Each motor pod of a quadcopter is open underneath, and this part closes it and cools the speed controller inside, which gives off about 5 W in hover, in the rotor's downwash. From the motor's axis, the pod's flat rim runs from 24 mm inboard to 37 mm outboard and is 34 mm wide, with 12 mm corners at the outer end; it has M2.5 threads 20 mm inboard at ±12.5 mm and 29.5 mm outboard at ±10.8 mm. A rubber seal, 0.5 mm thick and squeezed to 0.4 mm, lies between the rim and this part. A thermal pad, 18 x 22 mm, presses down 15 mm outboard, and a 6 mm lamp with a lens 11 mm long points down 17.5 mm inboard. Folded, a rear arm brings the rim to 12 mm above the deck; 480 pieces a year, in rain.

Five watts through a bare lid of 0.0020 m² would mean a rise of some 50 K in downwash, at about 50 W/m²K. Eleven fins bring the surface to about 0.0059 m² and the rise to about 17 K.

Fins and base have the same section all the way across the arm, so I saw the part from a 6063-T6 extrusion. Only the rounded end and the holes are milled.

The base is 2 mm thick and follows the pod's rim. The fins are 1.2 mm thick at a 3.5 mm pitch. They start just outboard of the lamp's lens and end before the outer screw heads, which keeps lamp and screws free.

Fin height goes from 4 mm inboard to 6 mm. With the base that makes 8 mm at most, which clears the deck when the arm is folded. Four 2.9 mm holes take the screws and one 6 mm hole the lamp.

The part in FreeCAD (millimetres):

```python
"""Heat sink."""

import math

import FreeCAD as App
import Part
from FreeCAD import Vector

POD_X = (-24, 37)
POD_HALF = 17
POD_NOSE_R = 12
POD_SCREWS = [(x, side * y) for x, y in ((-20, 12.5), (29.5, 10.8)) for side in (1, -1)]
SINK_T = 2
FIN_X, FIN_PITCH, FIN_T, FIN_HEIGHTS = -10.5, 3.5, 1.2, (4, 4, 4, 4.5, 5, 5.5, 6, 6, 6, 6, 5.5)
LIGHT_X = -17.5
LIGHT_D = 6
CLEAR = {2: 2.4, 2.5: 2.9, 3: 3.4, 4: 4.5, 6: 6.5}


def pod_plan():
    back, front = POD_X
    x, y = front - POD_NOSE_R, POD_HALF - POD_NOSE_R
    d = POD_NOSE_R * math.sqrt(0.5)
    edges = [
        Part.LineSegment(Vector(back, -POD_HALF, 0), Vector(x, -POD_HALF, 0)),
        Part.Arc(Vector(x, -POD_HALF, 0), Vector(x + d, -y - d, 0), Vector(front, -y, 0)),
        Part.LineSegment(Vector(front, -y, 0), Vector(front, y, 0)),
        Part.Arc(Vector(front, y, 0), Vector(x + d, y + d, 0), Vector(x, POD_HALF, 0)),
        Part.LineSegment(Vector(x, POD_HALF, 0), Vector(back, POD_HALF, 0)),
        Part.LineSegment(Vector(back, POD_HALF, 0), Vector(back, -POD_HALF, 0)),
    ]
    return Part.Face(Part.Wire([edge.toShape() for edge in edges]))


def sink_section():
    """Along the arm and down from the sink's top face."""
    points = [(POD_X[1], 0), (POD_X[0], 0), (POD_X[0], -SINK_T)]
    for k, height in enumerate(FIN_HEIGHTS):
        left = FIN_X + k * FIN_PITCH - FIN_T / 2
        right = left + FIN_T
        points += [(left, -SINK_T), (left, -SINK_T - height), (right, -SINK_T - height), (right, -SINK_T)]
    points += [(POD_X[1], -SINK_T), (POD_X[1], 0)]
    return Part.Face(Part.makePolygon([Vector(x, -POD_HALF, z) for x, z in points]))


def make_heat_sink():
    sink = sink_section().extrude(Vector(0, 2 * POD_HALF, 0))
    sink = sink.common(pod_plan().extrude(Vector(0, 0, -10)))
    holes = [Part.makeCylinder(CLEAR[2.5] / 2, SINK_T, Vector(x, y, -SINK_T)) for x, y in POD_SCREWS]
    holes.append(Part.makeCylinder(LIGHT_D / 2, SINK_T, Vector(LIGHT_X, 0, -SINK_T)))
    return sink.cut(holes).removeSplitter()


result = make_heat_sink()
Part.show(result)
```
